When a small four-rotor aircraft lands on rough ground, stones can strike the front of its deck. A separate piece under the deck's nose should take the scrapes, and be cheap to change.

- It lies flat against the underside of the deck.
- Two M3 screws, which also hold the front posts, come up through it at x = ±16 mm, y = -93.5 mm. The datum is the centre of the craft, with y aft.
- The deck's nose above it reaches forward to y = -110 mm, and is 42 mm wide at y = -95 mm.
- Ground level is 8.3 mm below the deck's underside.
- The loaded craft weighs 35 N.
- Grass, gravel and dry weather.
- 10,000 a year, plus spares.

To protect the deck's edge, the skid has to follow it. Its front and sides repeat the nose's outline, about 42 mm wide, and it ends in a straight edge at y = -86 mm, just behind the screws. That makes it about 24 mm long.

I stamp it from 1.9 mm 6061-T6 strip. Metal stands up to gravel, and the thin strip leaves 6.4 mm between skid and ground. Under the 1.65 mm button heads, nearly 4.8 mm remains.

Two 3.2 mm holes take the post screws that are there anyway, so the skid needs no fastener of its own, and comes off with those two screws.

A window of 20 x 13 mm removes the middle. The rim that is left covers the front and side edges, where the ground strikes.

The model, in CadQuery:

```python
"""Nose skid."""

import cadquery as cq

SIDES = (1, -1)
PLATE_T = 1.9
M3_HOLE = 3.2
NOSE_POST = (16, -93.5)
NOSE = [(7.5, -107, 3), (10, -110, 1.5), (15, -108.5, 5), (22, -95, 6)]
SKID_TAIL = [(16.5, -86, 3)]
SKID_WINDOW = [(10, -103, 3), (10, -90, 3)]


def pair(x, y):
    return [(side * x, y) for side in SIDES]


def across(half):
    """A left half with its mirror image about x = 0."""
    return half + [(-x, y, r) for x, y, r in reversed(half) if x]


def outline(corners):
    """A sketch through corners (x, y, radius)."""
    points = [(x, y) for x, y, _ in corners]
    sketch = cq.Sketch().polygon(points + points[:1])
    for x, y, r in corners:
        corner = cq.selectors.NearestToPointSelector((x, y, 0))
        sketch = sketch.reset().vertices(corner).fillet(r)
    return sketch.reset()


window = cq.Workplane("XY").placeSketch(outline(across(SKID_WINDOW))).extrude(PLATE_T)

result = (
    cq.Workplane("XY")
    .placeSketch(outline(across(NOSE + SKID_TAIL)))
    .extrude(PLATE_T)
    .cut(window)
    .pushPoints(pair(*NOSE_POST))
    .circle(M3_HOLE / 2)
    .cutBlind(PLATE_T)
)
```
